- The pivot on which a drone's arm folds, by hand, a few times a day.
- Datum: the arm's middle plane, y = 0, along the pin.
- Two fixed cheeks lie between 28.1 and 38.5 mm on either side. The +y cheek has a 14 mm H7 bore and, outside, a slot 16.5 mm wide and 2.5 mm deep. The -y cheek has a 10 mm H7 bore.
- The arm has two flanged bushes of 10 mm bore, each 8.5 mm long with its flange, and with a 0.4 mm chamfer in the bore at the flange; their flanges end at y = +27.8 and -28.1.
- Outside the -y cheek sit disc springs, 2.8 mm high with an 8.2 mm bore, and an M8 locknut 9.2 mm high. They must squeeze the bushes with 3 kN, for friction, without squeezing the cheeks together.
- It goes in from +y and must not turn with the nut.
- Cross load: up to 7.4 kN, or about 20 kN if the arm's lock was forgotten and only its catch holds; shared by both cheeks.
- Open to rain. 480 a year.

The squeeze has to reach the bushes and miss the +y cheek, and that decides the shape. A neck of 13.94 mm fills the large bore and ends in a shoulder on the bush's flange. It is 8.7 mm long, so the head stays 0.5 mm off the floor of its slot and the whole 3 kN passes through the shoulder.

The head is a 16 mm hexagon, which the slot keeps from turning. I therefore turn the pin from hexagon bar, and the head needs no milling. 420 stainless can be hardened and resists rain; neck and shank are ground afterwards.

The shank is 9.94 mm. Half of 20 kN over its 78 mm² is about 130 MPa in shear. Bending is far worse: on the +y side, from the middle of the cheek's bore to mid-bush is 8.5 mm, and 10 kN on that lever give 85 N m, or about 880 MPa. The -y side has a little less, as the shank bears only up to its groove. Soft 420 yields at about 350 MPa and would bend, so the pin must be hardened and tempered to about 50 HRC, where it yields at some 1,300 MPa. Steel that hard cracks from sharp inner corners, and the one between shank and shoulder is drawn sharp: it must get a radius of 0.3 mm, which the bush's chamfer clears. A 6.2 mm groove lets the M8 thread run out inside the -y cheek, and there 3 kN make about 99 MPa. At 89 mm under the head, the end stands 2 mm past the nut.

The part in CadQuery (millimetres):

```python
"""Hinge pin. z = 0 is the underside of the head, at y = +36.5 from the arm's middle plane; z runs toward -y."""

import math

import cadquery as cq

CLEVIS_HALF = 38.5
CLEVIS_GAP = 56.2
PIN_D, PIN_NECK_D, PIN_PLAY, PIN_AF, PIN_HEAD, PIN_SEAT, PIN_FLOAT = 10, 14, 0.06, 16, 4, 2.5, 0.5
PIN_RELIEF, PIN_LONG, PIN_THREAD = 2.65, 89, 8
BUSH_FLANGE = 1.5
SOCKET_FLATS = (CLEVIS_GAP / 2 - BUSH_FLANGE - 0.3, CLEVIS_GAP / 2 - BUSH_FLANGE)
PIN_Y = CLEVIS_HALF - PIN_SEAT + PIN_FLOAT
PIN_NECK, PIN_SHANK = PIN_Y - SOCKET_FLATS[0] - BUSH_FLANGE, PIN_Y + CLEVIS_HALF - PIN_RELIEF
PIN_OUT = [((PIN_NECK_D - PIN_PLAY) / 2, 0), ((PIN_NECK_D - PIN_PLAY) / 2, PIN_NECK - 0.3), (PIN_NECK_D / 2 - 0.3, PIN_NECK), ((PIN_D - PIN_PLAY) / 2, PIN_NECK),
           ((PIN_D - PIN_PLAY) / 2, PIN_SHANK - 0.8), (PIN_D / 2 - 0.8, PIN_SHANK), (PIN_THREAD / 2, PIN_SHANK),
           (PIN_THREAD / 2, PIN_LONG - 1), (PIN_THREAD / 2 - 1, PIN_LONG)]
PIN_RELIEF_D = 6.2


def groove(inner_d, outer_d, start, width):
    """A ring of metal that a grooving tool takes away."""
    return cq.Workplane("XY").workplane(offset=start).circle(outer_d / 2).circle(inner_d / 2).extrude(width)


head = cq.Workplane("XY").polygon(6, PIN_AF / math.cos(math.radians(30))).extrude(-PIN_HEAD)

pin = (
    cq.Workplane("XZ")
    .polyline(PIN_OUT + [(0, PIN_LONG), (0, 0)])
    .close()
    .revolve(360, (0, 0, 0), (0, 1, 0))
    .union(head)
    .cut(groove(PIN_RELIEF_D, PIN_D, PIN_SHANK, PIN_RELIEF))
)

result = pin
```
